Six combs that form the wells in an agarose gel must be set and drawn together by one frame. Datum: the gel tray's bottom plate and its middle. Each comb is 1 mm thick and hangs loosely by a top bar, 164 x 3.5 mm; below the bar it is 147 mm wide and reaches down 18 mm. The combs stand at y = 63, 42, 21, 0, -21 and -42 mm, with their tips 1 mm above the plate. The frame rests on cheeks 174 mm apart over their outer faces, in seats 14.5 mm high: 8 mm wide at y = -48, 5 mm wide at y = 58, each widening by 1 mm a side through round corners. Two M4 knobs at x = ±51, y = -48 clamp a cover over the bars, and a 174 mm long grip rail stands on top at y = 58. Casting dams limit the length to y = ±75. Drawing takes up to 7 N.

The well floor sets the heights. Slots 3.5 mm deep in an 8 mm plate leave 4.5 mm under the comb's bar, and 14.5 + 4.5 - 18 = 1 mm. The bars end flush with the top, so a flat cover can hold them down.

I rout the frame from acrylic, 164 x 122 mm, with one opening of 148.6 x 109 mm. Each comb's bar then lands on 7.7 mm at either end. The slots are 1.2 mm wide, so a comb hangs freely and can be changed.

Ears reach out to 174 mm: 8 mm wide in front and 5 mm behind, to match the seats, so the frame goes in one way only. The front bar is 8 mm wide and leaves 2 mm beside each M4 thread. The threads go right through, which is simple to drill and to rinse.

The model, in build123d:

```python
"""Rack. z = 0 is its underside, 14.5 mm above the tray's bottom plate; x and y count from the tray's middle."""

from build123d import *

GEL_W = 170
DOWN = (Align.CENTER, Align.CENTER, Align.MAX)
CHEEK_T = 2
TRAY_W = GEL_W + 2 * CHEEK_T
COMBS = 6
ROW_PITCH = 21
LAST_ROW = 63
COMB_T = 1
TEETH = 33
TOOTH_PITCH = 4.5
TOOTH_W = 3
TOOTH_GAP, COMB_W = TOOTH_PITCH - TOOTH_W, (TEETH - 1) * TOOTH_PITCH + TOOTH_W
COMB_YS = [LAST_ROW - i * ROW_PITCH for i in range(COMBS)]      # the wells lie toward the cathode
RACK_W, RACK_L, RACK_T, RACK_Y, RACK_R = 164, 122, 8, 9, 2
OPENING_W, OPENING_L, OPENING_Y = COMB_W + TOOTH_GAP + 0.1, 109, sum(COMB_YS) / COMBS
SLOT_W, SLOT_H = COMB_T + 0.2, 3.5
KNOB_X = 51
KNOB_Y = -48
KNOBS = [(-KNOB_X, KNOB_Y), (KNOB_X, KNOB_Y)]
STEM_D = 4
RAIL_Y = 58
RAIL_T = 5
EARS = [(KNOB_Y, 8), (RAIL_Y, RAIL_T)]          # y and width; the wide ear doesn't enter the rear notch

with BuildPart() as rack:
    with BuildSketch() as plan:
        with Locations((0, RACK_Y)):
            Rectangle(RACK_W, RACK_L)
        for y, width in EARS:
            with Locations((0, y)):
                Rectangle(TRAY_W, width)
        fillet([v for v in plan.vertices() if abs(v.X) < TRAY_W / 2 - 1], RACK_R)
        with Locations((0, OPENING_Y)):
            RectangleRounded(OPENING_W, OPENING_L, RACK_R, mode=Mode.SUBTRACT)
    extrude(amount=RACK_T)
    with Locations([(0, y, RACK_T) for y in COMB_YS]):
        Box(TRAY_W, SLOT_W, SLOT_H, align=DOWN, mode=Mode.SUBTRACT)
    with Locations([(x, y, RACK_T) for x, y in KNOBS]):
        Hole(STEM_D / 2)

result = rack.part
```
